A wheeled machine stand needs a threaded seat for each of its M12 levelling feet. The seat goes on the flat underside of a steel tube, 80 mm wide with a 2 mm wall and 4 mm corner radii, where a 14 mm hole lets the foot's stem pass up into the tube. A lock nut tightens against the seat from below. The worst foot carries 800 N on an uneven floor, indoors. Nothing may hang more than 30 mm below the tube. We need 240 a year.

The tube's 2 mm wall would hold barely one turn of M12, whose pitch is 1.75 mm, so the thread needs its own piece. I make it 12 mm thick, one thread diameter, which gives nearly seven turns. At 800 N the thread is hardly stressed.

The pad is 40 mm square. The flat of the tube is 72 mm wide, so 16 mm stays free on each side for a weld bead. S235 welds readily to the tube. The square also leaves 14 mm of steel beside the thread and gives the lock nut a full face.

Laser cutting makes the outline and the hole in one go, and tapping finishes it. The corners have a 3 mm radius. The pad is the same from both sides, so it can't be welded on upside down.

The model, in OpenSCAD:

```openscad
// Foot pad.

$fn = 96;

FOOT_PAD = [40, 40, 12];
FOOT_M = 12;
eps = 0.01;

module hole(d, depth) {
    translate([0, 0, -eps])
        cylinder(d = d, h = depth + 2 * eps);
}

module rounded(w, h, radius, length) {
    linear_extrude(length)
        offset(r = radius)
            square([w - 2 * radius, h - 2 * radius], center = true);
}

difference() {
    rounded(FOOT_PAD[0], FOOT_PAD[1], 3, FOOT_PAD[2]);
    hole(FOOT_M, FOOT_PAD[2]);
}
```
